A drone's plastic cover is cut open at each corner, where two 60 mm beams leave the body, and this part closes one such opening against rain. Take a point at the corner, facing outward. The cover's cut edge runs 25 mm behind it, turns outward 102 mm to one side, and on the other runs out through the cover's long side. The body's upper plate covers the beams with arms 66 mm wide; its top is 69 mm above the lower plate's underside, and the lower plate is 3 mm thick. Two M4 threads in the upper plate stand 5 mm behind the point and 58 mm to each side. Bolt heads stand on that plate too: the nearest, 16 mm across, has its middle 30.5 mm in front of the point and 34 mm towards the long side. Water running off the roof must not enter at the seam. It carries no load. The build takes 80 a year of this hand.

The shape has to follow a sloping roof, two beams and a plate's outline at once, with undercuts. I print it in PA12, which needs no mould and bears the weather.

It is a shell with 2.5 mm walls that sits on the upper plate and rises 18 mm above it. Its front stops 0.5 mm short of the nearest bolt head. Below the plate's level two cheeks reach down beside the beams, to 0.5 mm above the lower plate. They are cut to the upper plate's outline plus 0.5 mm, and since that plate is wider than the beams, they clear the beam next to the cover's long side by 3.5 mm. Beside the other beam the plate is wider still, and the gap is 10 mm.

The seam to the cover is a 1 mm gap, so that the cover can move. Behind it a lip reaches 12 mm under the cover's edge, follows the roof from below and leads water out to the skirt.

Two 14 mm bosses take the screws. Each is counterbored until 7 mm is left, so an M4 × 12 screw has 5 mm in the plate.

The part in CadQuery (millimetres):

```python
"""Left hood. The origin is the middle of the aircraft, level with the lower plate's underside, with z up.
The brief's corner point is NOTCH_PLACE, at x 402 and y 234; it faces outward, 46 degrees from the x axis."""

from math import cos, radians, sin
import cadquery as cq

ARM_Z = 1190                        # arm axes above the ground
APEX_X, APEX_Y = 380, 200           # apex of a V, where its two arm axes cross
END_HEADING, SIDE_HEADING = 21, 77  # the two arms of a V, from the x axis
CORNERS = ((1, 1), (-1, 1), (-1, -1), (1, -1))
CLEAR = {3: 3.4, 4: 4.5, 5: 5.5, 6: 6.6, 8: 8.5, 10: 10.5, 12: 13}   # clearance holes
BEAM = 60
BOTTOM_T, TOP_T = 3, 6                                      # lift stretches the one and squeezes the other, which must not buckle
FLOOR_Z, ROOF_Z = ARM_Z - BEAM / 2, ARM_Z + BEAM / 2        # the two plates' inner faces
UNDER_Z, OVER_Z = FLOOR_Z - BOTTOM_T, ROOF_Z + TOP_T        # and their outer faces
GUSSET_TO, GUSSET_HALF = 234, 33
TOP_NOSE = [(450, 165)]
TOP_HALF_Y = 288
CANOPY_T, CANOPY_R, SKIRT_DRAFT = 2.3, 8, 4                 # drawn from 3 mm sheet
CANOPY_Y, NOTCH_X, NOTCH_Y, NOTCH_HEADING = 300, 402, 234, 46
NOTCH_END, NOTCH_DEPTH, NOTCH_R = 102, 25, 14
FACETS = ((90, 90 - SKIRT_DRAFT, (0, CANOPY_Y, 0)), (NOTCH_HEADING, 90 - SKIRT_DRAFT, (NOTCH_X, NOTCH_Y, 0)),
          (24, 90 - SKIRT_DRAFT, (556, 42, 0)), (0, 90 - SKIRT_DRAFT, (556, 0, 0)),
          (90, 21, (0, 295, 76)), (62, 17, (330, 295, 76)), (42, 27, (520, 114, 70)), (16, 23, (551, 42, 66)), (0, 18, (551, 0, 66)),
          (90, 6, (0, 0, 135)), (12, 5.5, (405, 0, 112)))
HOOD_FRONT, HOOD_SIDE_Y, HOOD_H, HOOD_R, HOOD_GAP = 22, 298, 18, 12, 1
HOOD_WALL = 2.5
HOOD_SCREW = 58
HOOD_SEAT = 7
HOOD_LIP = 12                                               # under the canopy's cut edge


def station(heading, along, across=0):
    """A place in plan, measured from the apex of the +x +y corner along and across one of its arms."""
    a = radians(heading)
    return APEX_X + along * cos(a) - across * sin(a), APEX_Y + along * sin(a) + across * cos(a)


NOTCH_PLACE = cq.Plane(cq.Vector(NOTCH_X, NOTCH_Y, 0),
                       cq.Vector(cos(radians(NOTCH_HEADING)), sin(radians(NOTCH_HEADING)), 0),
                       cq.Vector(0, 0, 1))
HOOD_SPOTS = [(-5, s * HOOD_SCREW) for s in (1, -1)]        # in the frame of NOTCH_PLACE


def plate_outline(end):
    """The body's outline with a gusset at each corner; end: the corners of its +x end, from y = 0 outward."""
    quarter = [*end, station(END_HEADING, 100, -GUSSET_HALF), station(END_HEADING, GUSSET_TO, -GUSSET_HALF),
               station(END_HEADING, GUSSET_TO, GUSSET_HALF), station(SIDE_HEADING, GUSSET_TO, -GUSSET_HALF),
               station(SIDE_HEADING, GUSSET_TO, GUSSET_HALF),
               station(SIDE_HEADING, (TOP_HALF_Y - APEX_Y - GUSSET_HALF * cos(radians(SIDE_HEADING))) / sin(radians(SIDE_HEADING)), GUSSET_HALF)]
    half = quarter + [(-x, y) for x, y in reversed(quarter)]
    points = half + [(-x, -y) for x, y in half]
    outline = cq.Wire.makePolygon([cq.Vector(x, y, 0) for x, y in points], close=True)
    return outline.fillet2D(12, outline.Vertices())


def canopy_body(inset):
    """The faceted dome with round creases, inset from the outer skin."""
    core = cq.Workplane("XY").box(1400, 800, 400)
    for heading, slope, (x, y, z) in FACETS:
        h, s = radians(heading), radians(slope)
        for sx, sy in CORNERS[::2] if heading in (0, 90) else CORNERS:
            normal = cq.Vector(sx * cos(h) * sin(s), sy * sin(h) * sin(s), cos(s))
            facet = cq.Plane(cq.Vector(sx * x, sy * y, z) - normal * CANOPY_R, cq.Vector(-normal.y, normal.x, 0), normal)
            core = core.cut(cq.Workplane(facet).rect(4000, 4000).extrude(2000))
    shells = core.solids().shell(CANOPY_R - inset).shells().vals()
    skin = max(shells, key=lambda shell: shell.BoundingBox().DiagonalLength)
    return cq.Workplane(obj=cq.Solid.makeSolid(skin))


def canopy_notch(inset=0):
    """The corner, cut away for the beams."""
    return (
        cq.Workplane(NOTCH_PLACE)
        .center(inset - NOTCH_DEPTH, inset - NOTCH_END)
        .box(80, 250, 200, centered=False)
        .edges("|Z").fillet(NOTCH_R - inset)
    )


def hood_body(inset):
    a, front, end = radians(NOTCH_HEADING), HOOD_FRONT - inset, HOOD_GAP + inset - NOTCH_END
    side = [(x, (HOOD_SIDE_Y - inset - NOTCH_Y - x * sin(a)) / cos(a)) for x in (front, -2 * NOTCH_DEPTH)]
    return (
        cq.Workplane(NOTCH_PLACE)
        .polyline([(-2 * NOTCH_DEPTH, end), (front, end), *side]).close()
        .extrude(OVER_Z - UNDER_Z + HOOD_H - inset)
        .edges("|Z").fillet(HOOD_R + 1 - inset)
        .faces(">Z").edges().fillet(HOOD_R - inset)
        .intersect(canopy_notch(HOOD_GAP + inset))
    )


def hood_lip():
    """It follows the canopy's roof from below, and leads what runs through the seam out to the skirt."""
    above_deck = cq.Workplane("XY", origin=(0, 0, OVER_Z - UNDER_Z)).box(600, 400, 100, centered=False)
    return (
        canopy_body(CANOPY_T + HOOD_GAP)
        .intersect(above_deck)
        .intersect(canopy_notch(-HOOD_LIP))
        .cut(canopy_body(CANOPY_T + HOOD_GAP + HOOD_WALL))
        .cut(canopy_notch(HOOD_GAP + 1))
    )


def make_left_hood():
    """Fills a notch of the canopy: it sits on the top plate, and its two cheeks reach down beside the beams."""
    deck = OVER_Z - UNDER_Z
    below = cq.Workplane("XY").box(1400, 800, 2 * (BOTTOM_T + 0.5))
    plate = cq.Workplane(obj=plate_outline(TOP_NOSE)).toPending().offset2D(0.5).extrude(deck)
    bosses = cq.Workplane(NOTCH_PLACE).workplane(offset=deck).pushPoints(HOOD_SPOTS).circle(7).extrude(HOOD_H - 1)
    return (
        hood_body(0)
        .cut(hood_body(HOOD_WALL))
        .cut(below)
        .cut(plate)
        .union(hood_lip())
        .union(bosses)
        .copyWorkplane(cq.Workplane(NOTCH_PLACE).workplane(offset=deck + HOOD_H))
        .pushPoints(HOOD_SPOTS)
        .cboreHole(CLEAR[4], 9, HOOD_H - HOOD_SEAT)
    )


result = make_left_hood()
```
